In a forklift mast valve, pump oil that no function uses runs through the whole stack, turns round at its end and goes back to tank. The part that closes the stack there is needed 3,000 times a year. Positions are y from the valve's front and z from its feet, in mm.

- Up to 60 L/min arrives at 77/48 and leaves at 18/48 and 122/48, at tank pressure. Each place has an O-ring of 16 mm bore, seated in the neighbouring section.
- A load check's 15 mm bore opens toward this part at 70/23. It must be sealed at 200 bar, and its spring and poppet need a flat to bear on.
- Four M10 rods stand 28 mm out of the joint at 47/81, 93/81, 28/13 and 112/13. Washer and nut take 10.4 mm of that.
- Oil ISO VG 32, 0 to 80 °C.
- Our machining centres have three axes.

All three oil openings lie on one line, so a single long hole can join them and the casting needs no core. I drill it 15 mm wide from the front end and close its mouth with a G3/8 plug. Where it is clear, its 177 mm² would pass even the full 60 L/min at 5.7 m/s. Three 11 mm holes lead into it from the joint face. The one at 77 mm takes the whole flow through 95 mm², at 10.5 m/s. The front one sits at 20 mm instead of 18, because the plug's 12 mm stud reaches to 18. A G1/4 plug port also opens into the long hole. Its plug's 12 mm stud stands 6.5 mm into the hole and leaves about 106 mm² there, which the full flow would pass at 9.4 m/s.

Only a bar along this hole is 27 mm thick. The rest is an 18 mm plate in GJL-300, sand cast with 1.5 degrees of draft. Nut seats sunk 2 mm leave 16 mm under each washer, so the rods end 1.6 mm beyond their nuts.

Round the check I cut a groove 21 mm across with two walls. The flat inside it carries spring and poppet. At 200 bar the sealed area pushes with 346 mm² × 20 MPa = 6.9 kN, which the rods hold.

The part in CadQuery (millimetres):

```python
"""End cover."""

from math import radians, tan
import cadquery as cq

LENGTH = 140
SECTION_LOW = 2.5
COVER_W = 27
COVER_PLATE = 18
COVER_END = 6
MID = LENGTH / 2
STOCK = 2.5
DRAFT = 1.5
SPOOL_Z = 48
FEED_Z = 23
RODS = [(MID - 23, 81), (MID + 23, 81), (MID + 42, 13), (MID - 42, 13)]
NUT_SEAT = 2
T1, C2, T2 = [MID + y for y in (-52, 7, 52)]
SEAL_W = 2.7
WAYS = {"+X": (1, 0, 0), "-X": (-1, 0, 0), "-Y": (0, -1, 0)}
POINT = tan(radians(20))
PIPE = {  # ISO 228 threads in ISO 1179-1 ports: major diameter, pitch, tap drill, stud length, flat seat
    "G1/4": (13.16, 1.337, 11.8, 12, 24), "G3/8": (16.66, 1.337, 15.25, 12, 28)}


def port(size, *beyond, sunk):
    d, pitch, core, stud, seat = PIPE[size]
    depth = sunk + stud + round(1.5 * pitch + 0.2, 1)
    return [("flat", seat, sunk)] * bool(sunk) + [("tap", d, depth), ("drill", core, depth + 3), *beyond]


FACE_SEAL = ("flat", 20, 1.5)  # the neighbouring section's seat for an O-ring 16 x 2; only its depth is used here
POPPET_SEAL = 21  # what covers a poppet's bore has a groove with both walls, for an O-ring 17 x 2
COVER_PLUGS = [("Socket plug", "G3/8", "-Y", (12.5, COVER_END, SPOOL_Z), 0, [("drill", 15, 117)]),
               ("Small plug", "G1/4", "+X", (COVER_W, 112, SPOOL_Z), 1.5, [])]


def plug_holes(plugs):
    return [(face, at, port(size, *beyond, sunk=sunk)) for _, size, face, at, sunk, beyond in plugs]


COVER_HOLES = [*plug_holes(COVER_PLUGS), *[("-X", (0, y, SPOOL_Z), [("drill", 11, 11)]) for y in (T1 + 2, C2, T2)],
               *[("-X", (0, *at), [("drill", 11, COVER_PLATE + 0.5)]) for at in RODS],
               *[("+X", (COVER_PLATE, *at), [("flat", 28, NUT_SEAT)]) for at in RODS]]


def hole(steps):
    """A stepped hole, down along -Z from the origin."""
    outline, depth = [], 0
    for (how, d, end), (_, below, _) in zip(steps, [*steps[1:], ("", 0, 0)]):
        outline += [(d / 2, -depth), (d / 2, -end)]
        depth = end + (d - below) / 2 * POINT * (how == "drill")
    return (
        cq.Workplane("XZ")
        .polyline([(0, 0), *outline, (0, -depth)])
        .close()
        .revolve(360, (0, 0, 0), (0, 1, 0))
    )


def drill(body, holes):
    """Cuts stepped holes into the body."""
    for face, at, steps in holes:
        place = cq.Plane(origin=at, normal=WAYS[face]).location
        body = body.cut(cq.Workplane(obj=hole(steps).val().moved(place)))
    return body


def prism(outline, x1, corner, edge):
    """A drafted block from the stock's face up to x1, with its outline in Y and Z."""
    profile = cq.Sketch().polygon([*outline, outline[0]]).vertices().fillet(corner)
    return (
        cq.Workplane("YZ", origin=(-STOCK, 0, 0))
        .placeSketch(profile)
        .extrude(x1 + STOCK, taper=DRAFT)
        .faces(">X")
        .edges()
        .fillet(edge)
    )


def rectangle(x0, y0, x1, y1):
    return [(x0, y0), (x1, y0), (x1, y1), (x0, y1)]


def both_sides(half):
    return [*[(MID + y, z) for y, z in half], *[(MID - y, z) for y, z in half[::-1]]]


def cover_casting():
    half = [(24, 8), (31, SECTION_LOW), (54, SECTION_LOW), (54, 40), (38, 62), (35, 92), (13, 92), (6, 83)]
    bar = rectangle(COVER_END - STOCK, SPOOL_Z - 16, LENGTH - COVER_END, SPOOL_Z + 16)
    # the bar's long sides are blended into the plate
    return (
        prism(both_sides(half), COVER_PLATE, 8, 2)
        .union(prism(bar, COVER_W, 6, 2.5))
        .edges("|Y")
        .filter(lambda e: abs(e.Center().x - COVER_PLATE) < 0.01 and abs(e.Center().z - SPOOL_Z) < 16)
        .fillet(2)
    )


# the casting is machined flat at x = 0 and at y = COVER_END
machined = cq.Workplane("XY").box(LENGTH, LENGTH, LENGTH, centered=False).translate((0, COVER_END, 0))
seal_groove = (
    cq.Workplane("YZ", origin=(0, MID, FEED_Z))
    .circle(POPPET_SEAL / 2)
    .circle(POPPET_SEAL / 2 - SEAL_W)
    .extrude(FACE_SEAL[2])
)
cover = cover_casting().intersect(machined).cut(seal_groove)
cover = drill(cover, COVER_HOLES)

result = cover
```
